- Job: hold 10 litres of crop spray under a small aircraft, and drain fully in level flight.
- Datum: centre of the deck's underside, z up, in mm.
- Hung from the deck by M4 screws from above at (±116, ±66) and (±72, ±128). The deck lets each move 2.5 toward or from the centre. Metal must meet the deck.
- Filler: a separate neck with a 50 mm spigot goes in at (−92, −250), its seat at z = −5.5. The aircraft's shell reaches to radius 226.
- Outlet: a separate boss at the centre of the floor, with a 22 mm spigot and a 30 mm flange.
- Room: 329 between the legs' heads at ±x. Folded arms hang on the diagonals, their nearest surface at radius 212. The arming plug's socket hangs from the deck at (0, −165), 36 along x, 28 along y and 17 deep.
- Load: 10 kg, three times that in a hard landing.
- Sunlight, chemicals; 300 a year; light.

A closed, light vessel at 300 a year suits rotational moulding: the mould is cheap and needs no core. HDPE resists the chemicals and can be welded to the neck and boss. It must be a UV-stabilised grade, since sunlight makes plain HDPE brittle. The wall is 2 mm.

The body is 304 × 310 mm, with corners of 40 mm radius. Square corners would reach radius 217 and hit the folded arms; these end near 200. Each end is scalloped 9 mm deep, which clears the arming socket by 4 mm. A conical floor at 31° drains to the central outlet. The room is about 88,000 mm² × 122 mm, or 10.7 litres. A side spout carries the filler beyond the shell. The ball at its end stands 2.4 mm above the level bore's axis: centred on it, the ball would lie 2.5 mm lower inside than the bore, and keep half a millilitre of spray. The last 0.1 mm lets the two surfaces cross cleanly, where they would otherwise touch at a point, and holds less than 0.001 ml, a fiftieth of a drop.

The sides draft 1° both ways from the level of the spout's axis. A shallow dish stiffens the top.

Eight bosses rise toward the deck. Each has a 6 mm pocket, closed all round by the wall, for a flanged brass insert, so no screw hole can leak. A hard landing puts about 37 N on each.

CAD program (build123d, mm):

```python
"""Tank. z = 0 is the ground; the deck's underside, the brief's datum, lies at z = 536.5."""

import functools
import math
from build123d import *

def cos(degrees):
    return math.cos(math.radians(degrees))


def tan(degrees):
    return math.tan(math.radians(degrees))


def both(*points):
    """Each point of the first quarter with its images in the other three."""
    return list(dict.fromkeys((i * x + 0, j * y + 0) for x, y in points for i in (1, -1) for j in (1, -1)))


UP = (Align.CENTER, Align.CENTER, Align.MIN)
DOWN = (Align.CENTER, Align.CENTER, Align.MAX)
DECK_T = 1
DECK_Z = 537.5
UNDER_Z = DECK_Z - DECK_T
TANK_W, TANK_L, TANK_CORNER, TANK_TOP, TANK_T, TANK_DRAFT, TANK_EDGE = 304, 310, 40, 530, 2, 1, 8
SCALLOP_R, SCALLOP_DEPTH, TANK_DISH = 150, 9, 100
TANK_APEX, TANK_SLOPE = 332, 31
NECK_X = -92
NECK_Y = -250
NECK_Z = 500
SPOUT_D = 58
BALL_RISE = 2.4  # so that the ball at the spout's end drains into the level bore
NECK_FOOT = 531
NECK_HOLE = 50
OUTLET_D = 44
OUTLET_Z = 324
OUTLET_HOLE = 22
INSERT_D = 6
INSERT_POCKET = 9.5
TANK_BOSS_D = (36, 22)
INSERT_FLANGE = (12, 1)
TANK_BOSS_H = UNDER_Z - INSERT_FLANGE[1] - TANK_TOP
TANK_SCREWS = both((116, 66), (72, 128))  # where the deck's screws come down


def tank_plan(inset, z):
    inset += abs(z - NECK_Z) * tan(TANK_DRAFT)
    with BuildSketch(Plane.XY.offset(z)) as plan:
        RectangleRounded(TANK_W - 2 * inset, TANK_L - 2 * inset, TANK_CORNER - inset)
        with Locations(*both((0, TANK_L / 2 + SCALLOP_R - SCALLOP_DEPTH))):
            Circle(SCALLOP_R + inset, mode=Mode.SUBTRACT)
        fillet([v for v in plan.vertices() if abs(v.X) < 80], 30 - inset)
    return plan.sketch


def insert_room(inset):
    """An insert's pocket, or the wall that closes round it; z = 0 is the foot of its boss."""
    with BuildPart() as room:
        with Locations((0, 0, TANK_BOSS_H)):
            Cylinder(INSERT_D / 2 + inset, INSERT_POCKET, align=DOWN)
        fillet(room.edges().group_by(Axis.Z)[0], 1 + inset)
    return room.part


@functools.cache
def tank_body(inset):
    """The tank's outside, or its room if inset by the wall; both necks are closed."""
    with BuildPart() as body:
        loft([tank_plan(inset, z) for z in (TANK_APEX + 50, NECK_Z, TANK_TOP - inset)], ruled=True)
        fillet(body.edges().group_by(Axis.Z)[-1], TANK_EDGE - inset)
        with BuildSketch(Plane.XZ):
            apex = TANK_APEX + inset / cos(TANK_SLOPE)
            Polygon((0, apex), (300, apex + 300 * tan(TANK_SLOPE)), (300, TANK_TOP + 10), (0, TANK_TOP + 10), align=None)
        floor = revolve(axis=Axis.Z, mode=Mode.PRIVATE)
        with Locations((0, 0, TANK_APEX - 10)):
            Cylinder(125, 90, align=UP)
        add(floor, mode=Mode.INTERSECT)
        cone = body.faces().filter_by(GeomType.CONE).sort_by(SortBy.AREA)[-1]
        fillet([e for e in cone.edges() if e.bounding_box().min.Z > TANK_APEX + 50], TANK_EDGE - inset)
        with Locations((0, 0, TANK_TOP + 1)):  # a dish stiffens the top
            Cone(TANK_DISH - 14 + inset / 4, TANK_DISH + 2 + inset * 2.2, 9 + inset, align=DOWN, mode=Mode.SUBTRACT)
        with Locations(*[(x, y, TANK_TOP - inset) for x, y in TANK_SCREWS]):
            Cone(*[d / 2 - 0.3 * inset for d in TANK_BOSS_D], TANK_BOSS_H, align=UP)
            add(insert_room(inset), mode=Mode.SUBTRACT)
        with Locations((NECK_X, NECK_Y, NECK_Z)):
            Cylinder(SPOUT_D / 2 - 2 - inset, 120, rotation=(-90, 0, 90), align=UP)
            fillet(body.edges(Select.NEW), 1.5 + inset)
            with Locations((0, 0, BALL_RISE)):  # the ball's crown is cut away with the neck's hole
                Sphere(SPOUT_D / 2 + 0.5 - inset, rotation=(0, 0, 90))
            Cylinder(SPOUT_D / 2 - inset, NECK_FOOT - inset - NECK_Z, align=UP)
        with Locations((0, 0, OUTLET_Z + inset)):
            Cylinder(OUTLET_D / 2 - inset, 50, align=UP)
        fillet(body.edges().group_by(Axis.Z)[0], 6 - inset)
    return body.part


with BuildPart() as tank:
    add(tank_body(0))
    add(tank_body(TANK_T), mode=Mode.SUBTRACT)
    with Locations((NECK_X, NECK_Y, NECK_FOOT)):
        Hole(NECK_HOLE / 2, 5)
    with Locations((0, 0, OUTLET_Z)):
        Hole(OUTLET_HOLE / 2, 5)

result = tank.part
```
